- Job: cover the small colour display in a toy's face. It should look black when the display is off and let the picture through when it is lit.
- Datum: a flat floor behind the lens, with an opening of 20.4 × 10.6 mm for a picture of 20.4 × 10.2 mm.
- A frame surrounds it: opening 22.4 × 13.8 mm with bowed sides, and at its back a rebate of 23.7 × 15.1 mm, 1 mm deep from the floor.
- The toy's domed skin would pass about 5.5 mm above the floor at the middle. Stay just below it, so that the frame protects the surface.
- The floor has a relief 0.6 mm deep at the right-hand end.
- A thumb may press on it with 70 N.
- Yearly need: 200,000.

A face that is dark when off and bright when on calls for a tinted, clear plastic. I choose smoked polycarbonate, which is tougher than acrylic under a thumb, moulded in a polished tool.

A flange of 23.5 × 14.9 × 1 mm fits the rebate with 0.1 mm a side. The frame covers 0.55 mm of it all round, so no glue comes near the picture.

The pane is domed like the toy and lies 0.2 mm under its skin. A border 0.7 mm wide is sunk 0.5 mm round it and sets it off from the frame.

A solid block over 5 mm thick would sink and cool slowly. The back is therefore hollow, with a pane about 1.5 mm thick and side walls of 1.1 mm that carry a push down to the floor; the very ends of the picture show through them. Its strength at 70 N is to be tested.

The gate is on the back of the flange, over the relief.

The model, in CadQuery:

```python
"""Lens, drawn in its place in the toy: Z is up, the front looks to -Y, and the seam between the toy's front and rear halves is at y = 0.

The floor behind the lens is at y = -16.3, and the middle of its opening at x = 0, z = 31.5. +X is to the right as seen from the front.
"""

import math
import cadquery as cq

EGG = [(0, 11), (6.5, 11.4), (12, 12.8), (18.8, 17.3), (22.9, 25.3), (23.8, 33), (22.2, 43.5), (18.8, 51.6), (14.7, 57.7), (8, 63.3), (0, 65.2)]  # radius, height
EGG_DEPTH = 0.92  # depth over width
DRAFT = math.tan(math.radians(0.6))
LEAD = 0.3  # chamfer round the front of the pane
PLAY = 0.1
BURIED = 24  # outlines are drawn this far from the seam, past the skin, and then cut to the dome
FACE_Z = 31.5
FRAME_W = 25.6
FRAME_H = 17
FRAME_R = 3
FRAME_RIM = 1.6
FRAME_BOW = (0.9, 0.7)  # rise of the long and of the short sides
LENS_SUNK, LENS_T, LENS_FLANGE = 0.2, 1.1, 1
LENS_BORDER, LENS_STEP = 0.7, 0.5  # a sunken border round the domed pane
POCKET_Y = -16.3


def egg_line(inset=0.0):
    """The side line of the body from belly to crown, or a line that far inside it."""
    ends = [cq.Vector(1, 0, 0), cq.Vector(-1, 0, 0)]
    if not inset:
        return cq.Edge.makeSpline([cq.Vector(r, 0, z) for r, z in EGG], tangents=ends, scale=False)
    skin = egg_line()
    points = [skin.positionAt(k / 16) + skin.tangentAt(k / 16).cross(cq.Vector(0, 1, 0)) * inset for k in range(17)]
    return cq.Edge.makeSpline(points, tangents=ends, scale=False)


def egg(inset=0.0):
    """The front half of the body as a solid."""
    line = egg_line(inset)
    outline = cq.Wire.assembleEdges([line, cq.Edge.makeLine(line.endPoint(), line.startPoint())])
    half = cq.Solid.revolve(outline, [], 180, cq.Vector(0, 0, 0), cq.Vector(0, 0, -1))
    depth = cq.Matrix([[1, 0, 0, 0], [0, EGG_DEPTH, 0, 0], [0, 0, 1, 0], [0, 0, 0, 1]])
    return cq.Workplane(obj=half.transformGeometry(depth))


def frame_outline(less):
    """The bowed outline of the screen frame, inset."""
    w, h = FRAME_W / 2 - less, FRAME_H / 2 - less
    x, z = w - FRAME_BOW[1], h - FRAME_BOW[0]
    sketch = cq.Sketch()
    for s in (1, -1):
        sketch = sketch.arc((s * x, s * z), (0, s * h), (-s * x, s * z))
        sketch = sketch.arc((-s * x, s * z), (-s * w, 0), (-s * x, -s * z))
    return sketch.assemble().reset().vertices().fillet(max(FRAME_R - less, 0.8)).reset()


def barrel(inset, y0, y1, draft=DRAFT):
    """The bowed outline of the screen frame, inset, along y; it widens toward y1, or narrows if the draft is negative."""
    start = frame_outline(inset)
    end = frame_outline(inset - abs(y1 - y0) * draft)
    return (
        cq.Workplane("XZ", origin=(0, y0, FACE_Z))
        .placeSketch(start, end.moved(cq.Location(cq.Vector(0, 0, y0 - y1))))
        .loft(ruled=True)
    )


room = barrel(FRAME_RIM + PLAY + LENS_T, POCKET_Y, -BURIED, -DRAFT).intersect(egg(LENS_SUNK + LENS_STEP + LENS_T))

pane = (
    barrel(FRAME_RIM + PLAY + LENS_BORDER, POCKET_Y, -BURIED, -DRAFT)
    .intersect(egg(LENS_SUNK))
    .faces("<Y")
    .edges()
    .chamfer(LEAD)
)

lens = (
    barrel(FRAME_RIM + PLAY, POCKET_Y, -BURIED, -DRAFT)
    .intersect(egg(LENS_SUNK + LENS_STEP))
    .union(pane)
    .union(barrel(1.05, POCKET_Y, POCKET_Y - LENS_FLANGE, 0))
    .cut(room)
)

result = lens
```
